Kerbs and stones that pass under the front bumper would scrape the robot's sloping nose. Design the guard that takes the scrapes and can be replaced.

The nose is upright down to a crease 215 mm above the ground, then slopes back at 20 degrees for 160 mm. It is 349 mm wide. Distances below are from the crease, down the slope, and from the centreline.

Threaded M4 posts, which end 6.5 mm in front of the nose, stand 122.5 mm either side at 34 and 60 down, and 73.5 either side at 132 down. Three upright air slits, 4 mm wide, at 0 and 49 either side, run from 57 to 127 down and must stay open. The bumper's feet cover 89 to 151 either side, from 79 to 141 down; their screws must stay reachable.

The guard shouldn't leave an edge at the top that catches. It works in wet and grit. Quantity: 100 a year.

Scrapes call for something tough and cheap to replace: 1.5 mm S235, laser-cut, bent once and powder-coated.

The lower part lies parallel to the nose. At the top a 20 degree bend turns it upright, in line with the nose's upright face, and it ends just below the crease. Nothing projects there to catch.

It is 276 mm wide down to 68 mm, where the bumper's feet are still 11 mm away. Below that it narrows to 177 mm and passes between the feet with 0.5 mm each side. The lower corners are cut off at 12 mm.

The plate ends 158 mm down. Its edge is 64 mm above the ground, just below the nose's lower edge at 65 mm. A plate that ended 146 mm down would have its edge 75 mm above the ground, and a stone between 65 and 75 mm high would pass under it and scrape the nose.

But the narrow part leaves 86 mm of the nose either side bare, except where the feet cover it, and a stone that passes there scrapes the nose. So below the step the plate must be made as wide as the nose, 349 mm, with an opening round each foot that leaves its screws free. The bumper then has to come off before the guard can be replaced. The model still has the narrow part, without these openings.

Five slots, 19 mm wide at 49 mm pitch, run down the plate and across the bend. The middle three uncover the air slits over their whole length, and the outer two run out at the step. The strips beside them are about 30 mm wide, and the six 4.5 mm screw holes sit in their middles.

The model, in CadQuery:

```python
"""Nose guard. Slotted skid plate that stands off the sloping nose.
X forward, Y left, Z up; the origin is on the ground, on the centreline, 280 mm behind the crease."""

from math import cos, radians, sin, tan
import cadquery as cq

SKIN = 1.5
SEAM = 0.4  # the top edge ends this far below where its back would touch the nose
CLEAR = {3: 3.4, 4: 4.5, 5: 5.5, 6: 6.6}
STANDOFF_L = 8
HALF_L = 280
CREASE_Z, NOSE_ANGLE = 215, 20
GUARD_HALF, GUARD_PITCH, GUARD_SLOT, GUARD_SHORT, GUARD_LONG = 138, 49, 19, 68, 158  # the last: ends just below the nose's lower edge

slant = radians(NOSE_ANGLE)


def point(down, out=STANDOFF_L):
    """X and Z of a point this far down the nose from the crease, and this far off it."""
    return (HALF_L - down * sin(slant) + out * cos(slant), CREASE_Z - down * cos(slant) - out * sin(slant))


knee = STANDOFF_L / tan(slant)
knee_z = point(knee)[1]
inner_knee = (HALF_L - SKIN, knee_z + SKIN * tan(slant / 2))
inner = 2 * GUARD_PITCH - GUARD_SLOT / 2
top_z = CREASE_Z - SKIN / tan(slant) - SEAM

# The outer face of the slope; local y runs up the nose, from the level of the crease
x, z = point(0)
SLOPE = cq.Plane(origin=(x, 0, z), xDir=(0, 1, 0), normal=(cos(slant), 0, -sin(slant)))

# Bent sheet, full width
guard = (
    cq.Workplane("XZ")
    .polyline([
        (HALF_L, top_z),
        (HALF_L, knee_z),
        point(GUARD_LONG),
        point(GUARD_LONG, STANDOFF_L - SKIN),
        inner_knee,
        (HALF_L - SKIN, top_z),
    ])
    .close()
    .extrude(GUARD_HALF, both=True)
)
guard = guard.edges(cq.selectors.NearestToPointSelector((HALF_L, 0, knee_z))).fillet(2 * SKIN)
guard = guard.edges(cq.selectors.NearestToPointSelector((inner_knee[0], 0, inner_knee[1]))).fillet(SKIN)

# Lower corners, cut away beside the long middle part
corner = [
    (inner, -GUARD_SHORT),
    (GUARD_HALF + 1, -GUARD_SHORT),
    (GUARD_HALF + 1, -GUARD_LONG - 1),
    (inner - 13, -GUARD_LONG - 1),
    (inner, -GUARD_LONG + 12),
]
for side in (1, -1):
    guard = guard.cut(
        cq.Workplane(SLOPE).polyline([(side * y, up) for y, up in corner]).close().extrude(-2 * SKIN)
    )

# Slots in the slope
long_slot = GUARD_LONG - knee - 10
guard = guard.cut(
    cq.Workplane(SLOPE)
    .center(0, -knee + 1 - long_slot / 2)
    .rarray(GUARD_PITCH, 1, 3, 1)
    .rect(GUARD_SLOT, long_slot)
    .extrude(-2 * SKIN)
)
guard = guard.cut(
    cq.Workplane(SLOPE)
    .center(0, -knee + 1 - GUARD_SHORT / 2)
    .rarray(4 * GUARD_PITCH, 1, 2, 1)
    .rect(GUARD_SLOT, GUARD_SHORT)
    .extrude(-2 * SKIN)
)

# Slots in the front, running into those in the slope
guard = guard.cut(
    cq.Workplane("YZ", origin=(HALF_L, 0, 0))
    .center(0, top_z - 5 - knee / 2)
    .rarray(GUARD_PITCH, 1, 5, 1)
    .rect(GUARD_SLOT, knee)
    .extrude(-STANDOFF_L)
)

# Screw holes
GUARD_SCREWS = [(side * 2.5 * GUARD_PITCH, -47 + up) for side in (-1, 1) for up in (-13, 13)]
GUARD_SCREWS += [(side * 1.5 * GUARD_PITCH, -132) for side in (-1, 1)]
guard = guard.cut(
    cq.Workplane(SLOPE).pushPoints(GUARD_SCREWS).circle(CLEAR[4] / 2).extrude(-2 * SKIN)
)

result = guard
```
